Second-stage wheel of a servo, turning at up to 600 rpm round a fixed plastic bridge. Heights from the bridge's top face, up positive, mm.
- Bridge: Ø7, below 0. Its pin rises on the wheel's axis.
- Driven by 12 teeth, module 0.3, shift +0.4, 20°, at 9 mm centres, face −3.4 to −1.1; 13 N at stall.
- A Ø15.4 wheel on that same axis ends at −3.4 and can float up 0.15.
- The next gear stands there too: Ø7.4 from −1.05 up, Ø14.5 from +2.35 up.
- The wheel drives a coaxial steel pinion above it, ten teeth, module 0.4, shift +0.4, with 0.094 N·m. The pinion's lower end can be shaped to suit. Teeth must run true to it within 0.04.
- 50,000 a year, greased.

The drive comes in below the bridge's top, but the pinion sits above it, so the wheel becomes a top hat. Its rim has 2 x 9 / 0.3 − 12 = 48 teeth, shifted −0.4, and is 1.2 mm thick. It ends at −1.65, under the neighbour's Ø7.4 teeth.

The sleeve is 9.6 mm outside, which leaves 0.5 mm to those teeth, and 7.5 mm inside, about 0.26 mm clear of the bridge. That makes a 1.05 mm wall. The crown is 1.7 mm thick and ends at +1.75, below the Ø14.5 wheel.

At 13 N brass is strong enough and cuts fast. The crown is broached with a ten-tooth hole, into which the pinion's turned-down end is pressed, so no key is needed. The hole's round outer diameter centres the wheel. The rim is hobbed on an arbor in that same hole, which keeps the run-out within 0.04 mm.

The part in CadQuery (millimetres):

```python
"""Hat wheel. It stands on its rim, crown up: z = 0 is 2.85 below the bridge's top face.
The values named _z count from the servo's floor, where that face lies at 21.95."""

import math
import cadquery as cq


class Gear:
    def __init__(self, module, teeth, shift, backlash=0):
        self.module, self.teeth, self.shift, self.backlash = module, teeth, shift, backlash


class Pinion:
    def __init__(self, gear, length, stub_length, stub_d, pilot_d, lead_in):
        self.gear, self.length, self.stub_length = gear, length, stub_length
        self.stub_d, self.pilot_d, self.lead_in = stub_d, pilot_d, lead_in


deck_z = 18
lead_in = 0.3
deck = 1.5
pressure_angle, shift = 20, 0.4
fast_backlash = 0.07
first_pinion, hat_wheel = Gear(0.3, 12, shift), Gear(0.3, 48, -shift, fast_backlash)
second_pinion = Gear(0.4, 10, shift)
third_pinion = Gear(0.5, 12, shift)
seat_length = 1.2
first = Pinion(first_pinion, 3.1, 0.8, 3.8, 3.2, 0.2)
second = Pinion(second_pinion, 4.25, 1.7, 4.3, 3.4, lead_in)
third = Pinion(third_pinion, 5.4, 2, 6.3, 5.3, lead_in)
stub_press, edge_break = 0.04, 0.1
hat_face, hat_d, hat_room_d = 1.2, 9.6, 7.5
end_play, wheel_gap, grease = 0.2, 0.35, 0.05
ceiling_z = deck_z - deck
thrust_z = ceiling_z + seat_length
first_z = thrust_z + grease
hat_z = first_z + first.stub_length + end_play + wheel_gap
second_z = first_z + first.length + third.length - second.length
hat_height = second_z + second.stub_length - hat_z


def polar(radius, angle):
    return radius * math.cos(math.radians(angle)), radius * math.sin(math.radians(angle))


def tip_d(gear):
    return gear.module * (gear.teeth + 2 + 2 * gear.shift)


def root_d(gear):
    return gear.module * (gear.teeth - 2.5 + 2 * gear.shift)


def base_d(gear):
    return gear.module * gear.teeth * math.cos(math.radians(pressure_angle))


def half_tooth(gear, radius):
    """Half the angle that an involute tooth takes at this radius."""
    pitch, here = math.radians(pressure_angle), math.acos(min(1, base_d(gear) / 2 / radius))
    thickness = math.pi / 2 + 2 * gear.shift * math.tan(pitch) - gear.backlash / gear.module
    return math.degrees(thickness / gear.teeth + math.tan(pitch) - pitch - math.tan(here) + here)


def gear_outline(gear):
    """Involute teeth, the first on +x."""
    root, tip, step = root_d(gear) / 2, tip_d(gear) / 2, 360 / gear.teeth
    start = max(root, base_d(gear) / 2)
    radii = [start + (tip - start) * share for share in (0, 0.4, 1)]
    root_half = half_tooth(gear, root)
    outline = cq.Workplane("XY").moveTo(*polar(root, -root_half))
    for angle in (k * step for k in range(gear.teeth)):
        rise, fall = ([polar(r, angle + side * half_tooth(gear, r)) for r in radii] for side in (-1, 1))
        if root < start:
            outline = outline.lineTo(*rise[0])
        outline = outline.threePointArc(rise[1], rise[2])
        outline = outline.threePointArc(polar(tip, angle), fall[2])
        outline = outline.threePointArc(fall[1], fall[0])
        if root < start:
            outline = outline.lineTo(*polar(root, angle + root_half))
        outline = outline.threePointArc(polar(root, angle + step / 2), polar(root, angle + step - root_half))
    return outline.close()


def serration(teeth, *flank):
    """Corners of a ring of teeth. flank: from the root outward, a radius and half the tooth's angle there."""
    corners = [(radius, -half) for radius, half in flank] + list(flank[::-1])
    return [polar(radius, k * 360 / teeth + angle) for k in range(teeth) for radius, angle in corners]


def stub_socket(pinion, crest=0):
    """It grips the stub's tips and flanks; its own tips are eased to clear the root fillets. crest: stock for rounding the floors of its grooves."""
    gear, inner, outer = pinion.gear, pinion.pilot_d / 2, (pinion.stub_d - stub_press) / 2
    ease, half = gear.module / 4, half_tooth(gear, outer)
    return serration(gear.teeth, (inner, half_tooth(gear, inner) + math.degrees(ease / 2 / inner)),
                     (inner + ease, half_tooth(gear, inner + ease)), (outer, half), (outer + crest, half / 3))


def stub_hole(pinion, top):
    """The toothed hole in a wheel, with a lead-in on the side that the pinion enters. Its outer diameter centres the wheel."""
    depth = pinion.lead_in + edge_break
    cone = cq.Solid.makeCone(pinion.pilot_d / 2 - edge_break, pinion.pilot_d / 2 + pinion.lead_in, depth,
                             pnt=cq.Vector(0, 0, top - depth))
    return (
        cq.Workplane("XY")
        .polyline(stub_socket(pinion, edge_break)).close()
        .extrude(top)
        .intersect(cq.Workplane("XY").circle((pinion.stub_d - stub_press) / 2).extrude(top))
        .union(cq.Workplane(obj=cone))
    )


# Hollow, to pass over the bridge
crown = cq.Workplane("XY").circle(hat_d / 2).extrude(hat_height).faces(">Z").edges().chamfer(lead_in)
room = cq.Workplane("XY").circle(hat_room_d / 2).extrude(second_z - hat_z)
hat = (
    gear_outline(hat_wheel)
    .extrude(hat_face)
    .union(crown)
    .cut(room)
    .cut(stub_hole(second, hat_height))
)

result = hat
```
